Laboratories bolt sensors to this work surface of a tilting rate table: loads of 4 kg, up to 220 mm square, on M5 screws at 25 mm pitch. It lies between two side plates 250.2 mm apart, of which the one at +x can float 0.5 mm either way along the tilt axis, and rests on their ledges, whose top faces are 47 mm below the tilt axis. From the table's centre, each ledge has five M4 threads at x = ±119.5, from y = -50 to 50 in 25 mm steps, and one 4 mm dowel, at (119.5, 12.5) and (-119.5, -12.5), standing 5 mm proud. A lock block hangs beneath on M3 screws at (-120, -98.5) and (-120, -84.5). A beam lies 152 mm below the axis, and the table swings 100° either way. It must be flat, light and hard-wearing; 60 a year.

Threads that are used daily and a light, stiff plate point to 7075, milled from plate. It is 250 mm square, which leaves 0.1 mm at each side plate and room for ten by ten M5 holes.

At 14 mm thick it sweeps √(125² + 47²) = 133.5 mm and clears the beam by 18.5. Sixteen pockets, 46 mm square and 7 deep, take out 0.65 kg from beneath. The 7 mm left still gives an M5 thread over eight turns. With the ribs, 40 N at mid-span bends it by 40 × 239³ / (48 × 71,000 × 27,000) = 0.006 mm.

The M4 screws are sunk 4.5 mm, so fixtures lie flat over them, and they fall between the rows of M5 holes. Dowel holes are blind, 7 mm deep, and don't break the top.

Both faces are milled down alike to limit warping, then lapped parallel after all holes and pockets are cut.

The part in FreeCAD (millimetres):

```python
"""Table. The origin is the centre of its top face, 33 mm below the tilt axis, which runs along x."""

import FreeCAD as App
import Part
from FreeCAD import Vector

PITCH = {2: 0.4, 3: 0.5, 4: 0.7, 5: 0.8, 6: 1}  # ISO metric coarse
CLEAR = {2: 2.4, 3: 3.4, 4: 4.5, 5: 5.5, 6: 6.6}  # ISO 273 medium
COUNTERBORE = {3: 6, 4: 7.5, 5: 9.5}
RUN_OUT = 2  # pitches of core hole under a blind thread
LEAD_IN, EDGE = 0.5, 0.3
DOWEL = 4
TABLE = 250
TABLE_T = 14
GRID = 25
GRID_COUNT = 10
TABLE_CORNER = 3
TABLE_BEVEL = 0.8
GRID_HOLES = [((i - (GRID_COUNT - 1) / 2) * GRID, (j - (GRID_COUNT - 1) / 2) * GRID) for j in range(GRID_COUNT) for i in range(GRID_COUNT)]
POCKET, POCKET_DEEP, POCKET_R, POCKET_COUNT = 46, 7, 6.5, 4
TOE_LINE = 119.5
TOE_SINK = 4.5
TOE_SCREWS = [k * GRID for k in range(-2, 3)]
TOE_DOWEL, TABLE_DOWEL_DEEP, TABLE_DOWEL_PLAY = GRID / 2, 7, 0.02  # one a side: the side plate that floats takes up the span
PLUNGER_Y = -91.5
EL_SEAT_TAP = 7.5
EL_SEAT_SCREWS = [(-120, PLUNGER_Y - 7), (-120, PLUNGER_Y + 7)]


def over(points, z=0):
    """Places on a face that looks along +z."""
    return [(Vector(x, y, z), Vector(0, 0, -1)) for x, y in points]


def under(points, z=0):
    """Places on a face that looks along -z."""
    return [(Vector(x, y, z), Vector(0, 0, 1)) for x, y in points]


TABLE_SCREWS = [(s * TOE_LINE, y) for s in (1, -1) for y in TOE_SCREWS]
TABLE_DOWELS = [(s * TOE_LINE, s * TOE_DOWEL) for s in (1, -1)]


def drilled(part, places, d, depth):
    return part.cut([Part.makeCylinder(d / 2, depth, point, inward) for point, inward in places])


def tapped(part, places, m, depth, blind=True):
    part = drilled(part, places, m, depth)
    if blind:
        part = drilled(part, places, round(m - PITCH[m], 1), depth + RUN_OUT * PITCH[m])
    return part


def counterbored(part, places, m, sink, depth):
    part = drilled(part, places, COUNTERBORE[m], sink)
    return drilled(part, places, CLEAR[m], depth)


def bevelled(part, places, d, size):
    """The chamfer at the mouth of a hole."""
    return part.cut([Part.makeCone(d / 2 + size, d / 2, size, point, inward) for point, inward in places])


def rounded_block(side, height, radius, x, y, z):
    """A square block with round upright edges, centred on x, y, with its underside at z."""
    block = Part.makeBox(side, side, height, Vector(x - side / 2, y - side / 2, z))
    upright = [e for e in block.Edges if e.BoundBox.ZLength > height / 2]
    return block.makeFillet(radius, upright)


def table_pockets():
    places = [(i - (POCKET_COUNT - 1) / 2) * 2 * GRID for i in range(POCKET_COUNT)]
    return [rounded_block(POCKET, POCKET_DEEP, POCKET_R, x, y, -TABLE_T) for x in places for y in places]


table = rounded_block(TABLE, TABLE_T, TABLE_CORNER, 0, 0, -TABLE_T)
table = table.makeChamfer(TABLE_BEVEL, [e for e in table.Edges if e.BoundBox.ZLength < 0.01])
table = table.cut(table_pockets())
table = tapped(table, over(GRID_HOLES), 5, TABLE_T, blind=False)
table = bevelled(table, over(GRID_HOLES), 5, EDGE)
table = counterbored(table, over(TABLE_SCREWS), 4, TOE_SINK, TABLE_T)
table = drilled(table, under(TABLE_DOWELS, -TABLE_T), DOWEL + TABLE_DOWEL_PLAY, TABLE_DOWEL_DEEP)
table = bevelled(table, under(TABLE_DOWELS, -TABLE_T), DOWEL + TABLE_DOWEL_PLAY, LEAD_IN)
table = tapped(table, under(EL_SEAT_SCREWS, -TABLE_T), 3, EL_SEAT_TAP)

result = table.removeSplitter()
Part.show(result)
```
